- The shaft end of a robot's driving roller, opposite the chain: it joins the roller's pipe to a bearing and a wheel.
- Datum: the pipe's end face; plus is outward.
- Pipe: 60.3 mm outside, bored 52 mm for 41 mm, with a 2.5 mm weld bevel.
- Bearing ring: 50 mm bore, from 31 to 82.6 mm, with set screws at 75 mm.
- Wheel hub: 50.05 mm bore, from 82.6 to 149 mm, with a 14 × 9 × 56 mm key centred at 116 mm. An M12 bolt and washer draw it on from outside.
- Loads: 650 N·m peak torque, with both driven wheels sharing; 1,000 N of weight and 500 N of side force at a 750 mm wheel, 77 mm beyond the bearing's middle.
- Wet sludge. 20 a year.

The bearing fixes the shaft at 50 mm. I turn it to 49.98 mm from stainless 316 bar, with a 60 mm collar that stops the bearing ring at 31 mm. Inboard, a 51.92 mm spigot, 40 mm long, centres the pipe, and the collar's 2.5 mm bevel completes the weld groove.

The shaft ends at 148.5 mm, half a millimetre inside the hub, so that the washer clamps the hub. A central hole takes the M12 thread. The keyseat is 5.5 mm deep.

At this diameter the metal has little to do, so a 36 mm hole is drilled in from the pipe's side, 105 mm deep. It saves 0.85 kg. At the bearing the wheel bends the shaft with 1,000 × 77 + 500 × 375 = 265 N·m; on 8,970 mm³ that is about 30 MPa. The peak torque adds 650,000 / 17,940 = 36 MPa of shear. Together that is √(30² + 3 × 36²), about 70 MPa, roughly a third of the 200 MPa at which 316 yields. The hole stops at 65 mm, so the set screws press on solid metal.

The model, in build123d:

```python
"""Travel end stub."""

from build123d import *

TUBE = 40
BEAM_Y = 560  # half of a cross beam
RAIL_Y = BEAM_Y - TUBE / 2
SHAFT_D, SHAFT_FIT, SHAFT_END = 50, 0.02, 638.5
COLLAR_D, SPIGOT_D, SPIGOT_L, SPIGOT_PLAY, WELD_BEVEL = 60, 52, 40, 0.08, 2.5
END_HOLLOW = (36, 105)
PIPE_TO = 490
KEY_W = 14
KEY_H = 9
KEY_SEAT = 5.5
WHEEL_KEY = 56
WHEEL_KEY_Y = 606
CROSS_HOLE = 12.2
INSERT_SHORT = 19
DOWN = (Align.CENTER, Align.CENTER, Align.MAX)
BEARING_IN = RAIL_Y - INSERT_SHORT


def half_section(*corners):
    """Half of a round piece, to revolve about z. A corner is (diameter, z) or (diameter, z, chamfer)."""
    points, outline = [Vector(c[0] / 2, c[1]) for c in corners], []
    for k, corner in enumerate(corners):
        near = points[k - 1], points[(k + 1) % len(points)]
        outline += [points[k] + (p - points[k]).normalized() * corner[2] for p in near] if len(corner) > 2 else [points[k]]
    with BuildSketch(Plane.XZ) as section:
        with BuildLine():
            Polyline(*outline, close=True)
        make_face()
    return section.sketch


END_THREAD = 26
WHEEL_KEYWAY = (WHEEL_KEY_Y, WHEEL_KEY)


def stub(pipe_end, steps, hollow, keyways, cross_holes=()):
    """An end of the roller; z is the distance from the robot's centre line, and steps are the corners from its collar down to the shaft."""
    spigot, start, (bore, depth) = SPIGOT_D - SPIGOT_PLAY, pipe_end - SPIGOT_L, hollow
    with BuildPart() as part:
        revolve(half_section((0, start + depth), (bore, start + depth), (bore, start), (spigot, start, 1), (spigot, pipe_end), (COLLAR_D, pipe_end, WELD_BEVEL),
                             *steps, (SHAFT_D - SHAFT_FIT, SHAFT_END, 1), (0, SHAFT_END)), Axis.Z)
        with Locations((0, 0, SHAFT_END)):
            Cylinder(12 / 2, END_THREAD + 4, align=DOWN, mode=Mode.SUBTRACT)
        for (z, length), turn in keyways:
            with BuildSketch(Plane.YZ.rotated((0, 0, turn)).offset(SHAFT_D / 2 - KEY_SEAT)):
                with Locations((0, z)):
                    SlotOverall(length, KEY_W, rotation=90)
            extrude(amount=KEY_H, mode=Mode.SUBTRACT)
        for z in cross_holes:
            with Locations((0, 0, z)):
                Cylinder(CROSS_HOLE / 2, COLLAR_D, rotation=(0, 90, 0), mode=Mode.SUBTRACT)
    return part.part


keyways = [(WHEEL_KEYWAY, 0)]

result = stub(PIPE_TO, [(COLLAR_D, BEARING_IN, 1), (SHAFT_D - SHAFT_FIT, BEARING_IN)], END_HOLLOW, keyways)
```
